- The heel spring of a prosthetic ankle: it lets the foot tip down softly at heel strike and pushes it back.
- Datum: the ankle pin's axis; x forward, z up.
- It stands at x = -27.5 between a floor at z = -20.5 and a ceiling at z = 20.
- The ceiling swings about the pin. At 15° toe-down the two centres are 33 mm apart, and the ceiling leans by 15°; at 4° toe-up they are 42.4 mm apart.
- Lower pocket: 22 mm across, with an 18.2 mm seat in its floor. Upper cup: 16.2 mm at the ceiling, widening to 21 mm at its mouth, 13.5 mm lower.
- Full travel should take about 2.4 kN, and end softly.
- It must press at every angle, so that the ankle never rattles.
- Workshops swap it by hand for another hardness.
- 600 a year; rain, -10 to 40 °C.

Pressing at every angle sets the length: more than 42.4 mm. I take 43 mm, which leaves 0.6 mm of squeeze at full toe-up and 2.5 mm at rest. At 15° toe-down it is 23% shorter, a strain that TPU recovers from.

90 Shore A should need about 2.4 kN there, to be tested. Softer grades fit the same mould.

The shape is a barrel. An 18 mm foot sits in its seat with 0.1 mm of play all round, the belly is 20.5 mm across, and the column narrows to 14.4 mm at the top. That leaves room to swell and to lean with the ceiling. Near the end of travel it meets the pocket walls and stiffens, so no separate stop is needed.

It is moulded upright and parted at the belly, so both halves draw. A tapered hole, 5.4 mm at the foot, thins the wall that must cool.

The model, in CadQuery:

```python
"""Rear bumper. Polyurethane, 90 Shore A, at its free height. About 2.4 kN should shorten it by 23%; there it meets its pockets' walls and stiffens into a cushioned stop.

The origin is the middle of its foot, which stands at x = -27.5, z = -20.5 from the ankle pin's axis; z is up.
"""

import math
import cadquery as cq

LEAD_IN = 0.5
CUP_Z = 20
BUMPER_PRELOAD = 2.5
BUMPER_D = 20.5
BUMPER_FOOT_D, BUMPER_NECK_D, BUMPER_TOP_D, BUMPER_BORE = 18, 17.8, 14.4, 5.4
BUMPER_FOOT_H, BUMPER_BELLY_H, BUMPER_BELLY_L, BUMPER_NECK_H = 5, 13, 7, 28
WELL_Z = -20.5
DRAFT = 0.5


def tan(a):
    return math.tan(math.radians(a))


BUMPER_H = CUP_Z + BUMPER_PRELOAD - WELL_Z

bends = [(BUMPER_FOOT_D / 2, BUMPER_FOOT_H), (BUMPER_D / 2, BUMPER_BELLY_H), (BUMPER_D / 2, BUMPER_BELLY_H + BUMPER_BELLY_L), (BUMPER_NECK_D / 2, BUMPER_NECK_H)]
profile = (
    cq.Sketch()
    .polygon([
        (BUMPER_BORE / 2, 0), (BUMPER_FOOT_D / 2 - LEAD_IN, 0), (BUMPER_FOOT_D / 2, LEAD_IN), *bends, (BUMPER_TOP_D / 2, BUMPER_H),
        (BUMPER_BORE / 2 - BUMPER_H * tan(DRAFT), BUMPER_H), (BUMPER_BORE / 2, 0),
    ])
    .vertices(cq.selectors.BoxSelector((0, BUMPER_FOOT_H - 1, -1), (BUMPER_D, BUMPER_NECK_H + 1, 1)))
    .fillet(20)
    .reset()
    .vertices(cq.selectors.NearestToPointSelector((BUMPER_TOP_D / 2, BUMPER_H, 0)))
    .fillet(1)
    .reset()
)
bumper = cq.Workplane("XZ").placeSketch(profile).revolve(360, (0, 0, 0), (0, 1, 0))

result = bumper
```
